The cutting height of a mower is set by swinging a tube frame along a notched plate. This bracket stands on the frame's cross tube and carries the two fittings that hold the setting.

From the tube's axis, in mm:
- Tube: 30 diameter, running across the machine.
- Clamping screw, M10: 7.0 forward, 41.2 up. It reaches 11.5 into the bracket.
- Sprung locking pin in an M12 × 1.5 body, threaded for 11: 0.5 forward, 59.1 up. It goes in from the side away from the notched plate.
- Notched plate: flat, 6 thick, sliding on one face of the bracket.
- Load: 0.9 kN at the locking pin, along the plate's arc, when the cutter is set down hard.

It gets wet and dirty. One per machine, 300 a year.

Both fittings need about 11 mm of thread, and one face must lie flat on the notched plate. A 12 mm laser-cut plate in S235 gives both, tapped M10 and M12 × 1.5 right through, with no bosses or nuts.

The outline follows the holes. A 26 mm wide neck rises from the tube to the clamping screw, and a 30 mm wide head surrounds the locking pin with 9 mm of metal. Between the two threads 8 mm remain.

The foot is cut to the tube's own 30 mm circle. It sits on the tube as a saddle, which sets its distance from the tube's axis and gives a close joint. It can still turn round the tube and slide along it, and one degree of turn moves the locking pin 1 mm, so a jig must hold it by its two threaded holes for welding.

The pin's load bends the neck at the tube: 0.9 kN × 44 mm = 40 N m. With a section modulus of 12 × 26² / 6 = 1,352 mm³ that is 29 MPa.

The model, in build123d:

```python
"""Bow lug: the bracket on the cross tube of the frame (the bow).

The origin is on the clamping screw's axis, at half the thickness; x is rearward, y is up, and the notched plate lies on the +z face.
The tube's axis is at (7.0, -41.2). FRAME_PIVOT and BOW are measured from the axis of the cutter's rotor.
"""

import math
from build123d import *

def polar(centre, radius, degrees):
    return (centre[0] + radius * math.cos(math.radians(degrees)), centre[1] + radius * math.sin(math.radians(degrees)))


def heading(a, b):
    return math.degrees(math.atan2(b[1] - a[1], b[0] - a[0]))


def toward(a, b, distance):
    return polar(a, distance, heading(a, b))


def less(a, b):
    return (a[0] - b[0], a[1] - b[1])


HEAD_TUBE_D = 30
FRAME_PIVOT = (10, -100)
BOW = [(232, 18), (135, 183)]
TAPPED_T = 12  # thickness, tapped right through M10 and M12 x 1.5
QUADRANT_R = 345
QUADRANT_ANGLE = 70
HEIGHT_CLAMP = polar(FRAME_PIVOT, QUADRANT_R, QUADRANT_ANGLE)
INDEX_R = 364
HEIGHT_INDEX = polar(FRAME_PIVOT, INDEX_R, QUADRANT_ANGLE)


def discs(diameter, points, mode=Mode.ADD):
    with Locations(*points):
        Circle(diameter / 2, mode=mode)


def holes(diameter, points=((0, 0),)):
    discs(diameter, points, Mode.SUBTRACT)


def slot(a, b, width, mode=Mode.SUBTRACT):
    with Locations(toward(a, b, math.dist(a, b) / 2)):
        SlotCenterToCenter(math.dist(a, b), width, rotation=heading(a, b), mode=mode)


bow, index = less(BOW[1], HEIGHT_CLAMP), less(HEIGHT_INDEX, HEIGHT_CLAMP)
with BuildPart() as lug:
    with BuildSketch():
        slot((0, 0), bow, 26, Mode.ADD)
        slot((0, 0), index, 30, Mode.ADD)
        holes(12, [index])
        holes(HEAD_TUBE_D, [bow])
        holes(10)
    extrude(amount=TAPPED_T / 2, both=True)

result = lug.part
```
